Design the outer half of a folding sprayer arm. It joins a hinge plug to a motor unit and carries two 4 mm power leads, a signal lead and sometimes a 6 mm hose inside.

Measure from the hinge end. The plug's spigot is 27.7 mm in diameter and enters 27 mm. Two M3 countersunk screws go into it at 20 mm, top and bottom. The motor unit grips 30 mm outside diameter over the last 43 mm, up to the arm's end at 199.5 mm. Its M3 key screw enters from above at 166.5 mm, and its 2 mm drain hole is underneath at 184.5 mm. A locking sleeve with a 31 mm bore must slide along the outside from the hinge to the motor unit.

The rotor's axis is 45 mm beyond the arm's end and may lift with 154 N. Rain and spray get in. We build 1,200 a year.

Both ends are set by what they join, so this stays a sawn length of drawn 7075-T6 tube, 30 × 1 mm and 199.5 mm long, drilled in a jig and anodised. The 28 mm bore leaves 0.3 mm on diameter for glue round the spigot.

The weakest place is at the plug's screws. There 154 N × 224.5 mm gives 34.6 N m, and with both countersinks taken out the section is about 480 mm³: 72 MPa, against some 500 that the alloy bears.

Countersunk heads are needed because the sleeve slides over them. On the round tube their rims reach 15.4 mm from the axis, just inside the sleeve's 15.5.

A 3.1 mm hole on top takes the tip of the key screw, which keeps the rotor upright. The drain underneath is 10 mm wide, so it always uncovers the motor unit's small hole.

CAD program (build123d, mm):

```python
"""Outer tube."""

from build123d import *

UP = (Align.CENTER, Align.CENTER, Align.MIN)
DOWN = (Align.CENTER, Align.CENTER, Align.MAX)
CUT = Mode.SUBTRACT
KEY_HOLE = 3.1  # takes the tip of an M3 screw, which locates and clocks a tube
ARM_D, ARM_WALL = 30, 1
FOLD_AT = 260
ARM_END = 475
FLANGE_FRONT = 15.5
TUBE_SCREW, DRIVE_KEY, TUBE_DRAIN, TUBE_DRAIN_D = 20, 33, 15, 10  # from the tube's ends
OUTER_L = ARM_END - FOLD_AT - FLANGE_FRONT
CSK_D = 6.72


def tube(diameter, wall, length):
    with BuildPart() as stock:
        with BuildSketch(Plane.YZ):
            Circle(diameter / 2)
            Circle(diameter / 2 - wall, mode=CUT)
        extrude(amount=length)
    return stock.part


def tube_screw_places(x):
    return [Pos(x, 0, 0) * Rot(turn, 0, 0) * Pos(0, 0, ARM_D / 2) for turn in (0, 180)]


with BuildPart() as arm:
    add(tube(ARM_D, ARM_WALL, OUTER_L))
    with Locations(*tube_screw_places(TUBE_SCREW)):
        CounterSinkHole(1.5, CSK_D / 2, 5, 90)
    with Locations((OUTER_L - TUBE_DRAIN, 0, 0)):
        Cylinder(TUBE_DRAIN_D / 2, ARM_D, align=DOWN, mode=CUT)
    with Locations((OUTER_L - DRIVE_KEY, 0, 0)):
        Cylinder(KEY_HOLE / 2, ARM_D, align=UP, mode=CUT)

result = arm.part
```
